A robot arm stands on a hollow wedge-shaped base. This part closes its sloping back and carries the connectors.

- The slope falls at 45° and is 236 mm long, from the upright's rear face (datum, s = 0) to the foot. These distances lie in the cover's outer plane.
- It rests on two side plates, 164 mm over their outsides and 140 mm apart inside.
- M3 threads wait under it at s = 13 and 223 mm, 15 mm either side of the middle, in two cleats that close the corners under its ends between the side plates.
- It is bedded on side plates and cleats in flange sealant.
- Power inlet: flange 28 mm along the slope by 40 across and 3 mm thick, cut-out 22 mm square, two M3 × 6 screws 30 mm apart across the slope.
- Data socket: M16 thread, flange Ø20. Service socket: M20 thread, flange Ø28. Earth: one M4 screw.
- Plugs are pushed in by hand, with up to 100 N.
- Dust and splashes must stay out.
- 150 a year.

Everything here is flat, so I cut it from sheet by laser: 5052-H32, 3.04 mm thick, then tumbled and anodised. The thickness comes from the inlet's screws. They go 3 mm into the sheet, which gives six turns of M3 thread and saves two nuts inside the base.

The width is 164 mm, flush with the side plates. Each end stops 3.5 mm short of the sharp corner. A square-cut end needs at least its own thickness there, or its inner edge hits the upright or the foot; 3.5 leaves 0.3 mm.

The connectors stand in a row on the centre line, at s = 147, 175 and 203, which leaves 4 mm between neighbouring flanges. The earth hole lies beside them at s = 190, 28 mm off the middle, its edge more than 14 mm clear of the service socket's flange. The sockets' holes are 0.2 mm over their threads, and four Ø3.4 holes take the cover's own screws.

Anodising insulates, so a cover that is anodised all over isn't surely earthed by the terminal under the M4 screw. So the outer face is masked over Ø12 round the earth hole before anodising. The terminal's eye, about 9 mm across, then lies wholly on bare metal.

CAD program (CadQuery, mm):

```python
"""Base cover."""

import math
import cadquery as cq

CLEARANCE = {2.5: 2.9, 3: 3.4, 4: 4.5, 5: 5.5, 6: 6.6, 8: 9}
BASE_WIDTH = 164
FOOT_THICKNESS = 10
SLOPE_TOP, COVER_THICKNESS, COVER_END = 177, 3.04, 3.5  # the slope falls at 45 degrees
COVER_SCREW, COVER_SCREW_S, COVER_SCREW_Y = (3, 8), 13, 15
POWER_S, DATA_S, SERVICE_S, EARTH_AT = 147, 175, 203, (190, 28)  # down the slope
POWER_CUTOUT, POWER_SCREW_Y = 22, 15  # the panel cut-out of a heavy-duty connector size 3A
DATA_THREAD, SERVICE_THREAD = 16, 20
POWER_SCREW = (3, 6)
EARTH_SCREW = (4, 8)  # round its hole the outer face is masked before anodising, 12 across, and stays bare for the terminal
SLOPE_LENGTH = (SLOPE_TOP - FOOT_THICKNESS) * math.sqrt(2)
COVER_SCREWS = [(s, j * COVER_SCREW_Y) for s in (COVER_SCREW_S, SLOPE_LENGTH - COVER_SCREW_S) for j in (-1, 1)]
POWER_SCREWS = [(POWER_S, j * POWER_SCREW_Y) for j in (-1, 1)]


def make_base_cover():
    """x runs down the slope; the outer face lies on z = 0."""
    cover = (
        cq.Workplane("XY")
        .center(SLOPE_LENGTH / 2, 0)
        .rect(SLOPE_LENGTH - 2 * COVER_END, BASE_WIDTH)
        .extrude(-COVER_THICKNESS)
    )
    power_cutout = (
        cq.Workplane("XY")
        .center(POWER_S, 0)
        .rect(POWER_CUTOUT, POWER_CUTOUT)
        .extrude(-COVER_THICKNESS)
        .edges("|Z")
        .fillet(2)
    )
    cover = cover.cut(power_cutout)
    for spots, d in (
        (COVER_SCREWS, CLEARANCE[COVER_SCREW[0]]),
        (POWER_SCREWS, POWER_SCREW[0]),
        ([EARTH_AT], CLEARANCE[EARTH_SCREW[0]]),
        ([(DATA_S, 0)], DATA_THREAD + 0.2),
        ([(SERVICE_S, 0)], SERVICE_THREAD + 0.2),
    ):
        cover = cover.cut(cq.Workplane("XY").pushPoints(spots).circle(d / 2).extrude(-COVER_THICKNESS))
    return cover


result = make_base_cover()
```
